- Job: pivot journal between a ball bearing and the central cross of a robot neck. Four serve each neck, which swings up to 27° each way.
- Datum: the side face of the cross, outward positive.
- Cross: a seat of 8.0 mm bore runs 4 mm deep into that face, with an M4 thread in its floor.
- Bearing: 8 × 16 × 5 mm, shielded, from 3.5 to 8.5 mm. Its inner ring is 10.6 mm across. The part must keep the cross from wandering, with 0.1 mm of end float.
- Load: 190 N across the axis and 80 N along it, when the neck's motors stall against a visitor's hand.
- Service: it must come out from the outside by hand, since the head is removed this way.
- Indoors, dry. 240 a year.

The journal has to slip through a bearing and still sit firmly in the cross, so it is a flanged sleeve clamped by one M4 screw through its 4.3 mm bore. At 7.98 mm across it slides into both 8 mm bores by hand. Its length is 4 + 8.5 + 0.1 = 12.6 mm: bottomed in its seat, it leaves exactly the float asked for.

The flange is 10.5 mm across and 1.5 mm thick. It bears on the 10.6 mm inner ring and stays off the shield.

The load acts 6 mm from the cross: 190 × 6 = 1,140 N·mm on a section of 46 mm³ gives 25 MPa, which is little for stainless 303. That grade cuts freely and needs no coating that would spoil the fit. The part is turned from bar in one chucking, so journal and flange are true to each other. A 0.4 mm chamfer leads it in.

The part in OpenSCAD (millimetres):

```openscad
// Trunnion. A flanged sleeve that slips through a bearing into its seat in the cross, where one screw holds it.
//
// z points outward, from the flange's underside, which lies 8.6 mm outside the cross's side face.

$fn = 96;

cheek_t = 8;
post_x = 13;
cross = [25, 37];
pilot_deep = 4;
end_float = 0.1;
neck_bearing = [8, 16, 5, 10.6];
slip_fit = 0.02;
journal_l = post_x + cheek_t + end_float - cross[0] / 2 + pilot_deep;
trunnion_head = [10.5, 1.5];
trunnion_bore = 4.3;

r = (neck_bearing[0] - slip_fit) / 2;
bore = trunnion_bore / 2;
head_d = trunnion_head[0];
head_t = trunnion_head[1];

module trunnion() {
    rotate_extrude()
        polygon([
            [bore, -journal_l],
            [r - 0.4, -journal_l],
            [r, 0.4 - journal_l],
            [r, 0],
            [head_d / 2, 0],
            [head_d / 2, head_t],
            [bore, head_t]
        ]);
}

trunnion();
```
